A tracked firefighting robot has a trough-shaped belly, and this part closes the trough's front end. Measured from the hull's centre plane and the ground, the belly's outside runs level at 230 mm out to 370 mm each side, rises to 303.65 mm at 445 mm, and continues level to the hull sides, whose inner faces stand 498.65 mm from the centre. The cooler's underside is at 410 mm, and the bow plate begins 11 mm ahead of the belly's end. If the robot grounds on a kerb, half its weight, 17 kN, may bear on the middle of this part. Mud and water reach it; 12 are needed a year.

The part must close a fixed section and act as a beam between the hull sides. I use one flat plate of S355, 6.35 mm thick, laser-cut and welded to belly and sides. It covers the belly's front edge and leaves over 4 mm to the bow plate.

Its lower edge follows the belly's outside line. The top edge is straight at 390 mm, 20 mm under the cooler, so the plate is 160 mm deep in the middle. Taken alone over its 997 mm span, 17 kN gives 4.2 kN m and 156 MPa, under half the yield strength. A plate this thin, standing alone, would buckle sideways at about 13 kN, but the kerb compresses the lower edge, which the belly holds straight, and the free top edge is in tension. So it needs no folded edge or rib. A flat profile also needs no tooling.

CAD program (OpenSCAD, mm):

```openscad
// Forefoot.

$fn = 96;

PLATE = 6.35;
HULL_X = 505;
HULL_IN = HULL_X - PLATE;
FOREFOOT_TOP = 390;
SILL = 310;
KEEL = 230;
KEEL_X = 370;
CHINE_X = 445;

function keel_line(x) = [
    [-x, SILL - PLATE],
    [-CHINE_X, SILL - PLATE],
    [-KEEL_X, KEEL],
    [KEEL_X, KEEL],
    [CHINE_X, SILL - PLATE],
    [x, SILL - PLATE]
];

module forefoot() {
    translate([0, PLATE, 0])
        rotate([90, 0, 0])
            linear_extrude(height = PLATE)
                polygon(concat(
                    keel_line(HULL_IN),
                    [[HULL_IN, FOREFOOT_TOP], [-HULL_IN, FOREFOOT_TOP]]
                ));
}

forefoot();
```
